Needed: the fixed pole of a pulsed solenoid, 40,000 a year. It closes the magnetic path from the yoke to the plunger, pulls the plunger in and stops it.

Distances are from the inner face of the yoke's end, toward the plunger.

- Yoke: 3 mm thick, with a 4.5 mm hole on the axis for an M4 x 8 screw.
- Bobbin bore: 21.0 mm at the yoke, narrowing to 20.2 mm farther in.
- Plunger: 20 mm diameter, with a nose that tapers to 10 mm over its last 8 mm. Its tip rests at 28 and must stop at 15.
- Return spring: 6.5 mm outside, inside the plunger's 7 mm bore. It needs a centred seat at about 14.
- Pull: 210 N with a hot coil, up to 260 N cold, and a blow at the end of every stroke.

The core must carry flux and be round, with a true cone and a thread. It is turned to 20 mm from a bar of free-cutting steel, which is low in carbon, and nickel plated.

Its length is 22.2 mm. The seat is a hollow cone with the plunger's own taper, 10 mm wide at its floor and 19 mm at its mouth, with a flat rim of 0.5 mm. The plunger's tip stops on it at 15. With flat faces the pull would have to start across 13 mm of air. With this cone, inclined 32° to the axis, it starts across 7.3 mm, from the edge of the plunger's tip to the mouth of the seat: 5.8 mm along the axis and 4.5 mm outward.

The floor deepens as a drill's point to 12 mm from the yoke. This centres the spring, whose end rests at about 14.

From the yoke's side comes an M4 thread, 6.5 mm deep in an 8 mm hole. The screw enters 5 mm, and 260 N stresses it by only about 30 MPa. Some 3 mm of solid steel remains between the hole and the seat.

The part in build123d (millimetres):

```python
"""Solenoid core. Z runs along the axis toward the yoke, whose inner face is at 113: the brief's distances are 113 - Z."""

from build123d import *

DRILL_POINT = 0.3
YOKE_END = 113
PLUNGER_D = 20
CONE_L = 8
CORE_FLOOR = 98
CORE_RIM, CORE_THREAD = CORE_FLOOR - 0.9 * CONE_L, (4, 3.3, 6.5, 8)


def outline(*corners, r=0):
    anticlockwise = sum(a[0] * b[1] - a[1] * b[0] for a, b in zip(corners, corners[1:] + corners[:1])) > 0
    with BuildSketch() as sketch:
        Polygon(*(corners if anticlockwise else corners[::-1]), align=None)
        if r:
            fillet(sketch.vertices(), r)
    return sketch.sketch


def turned(*corners, mode=Mode.ADD):
    """A profile of (radius, z) revolved about Z."""
    revolve(Plane.XZ * outline(*corners), Axis.Z, mode=mode)


def tapped_end(thread, mouth):
    """Profile of a blind tapped hole, from the drill's point to its mouth; thread: diameter, drill, and the depth of each."""
    d, drill, tapped_l, drilled_l = thread
    return ((0, mouth - drilled_l - DRILL_POINT * drill), (drill / 2, mouth - drilled_l), (drill / 2, mouth - tapped_l), (d / 2, mouth - tapped_l), (d / 2, mouth))


r = PLUNGER_D / 2
with BuildPart() as core:
    turned(*tapped_end(CORE_THREAD, YOKE_END), (r - 0.5, YOKE_END), (r, YOKE_END - 0.5), (r, CORE_RIM), (0.95 * r, CORE_RIM), (r / 2, CORE_FLOOR),
           (0, CORE_FLOOR + DRILL_POINT * r))

result = core.part
```
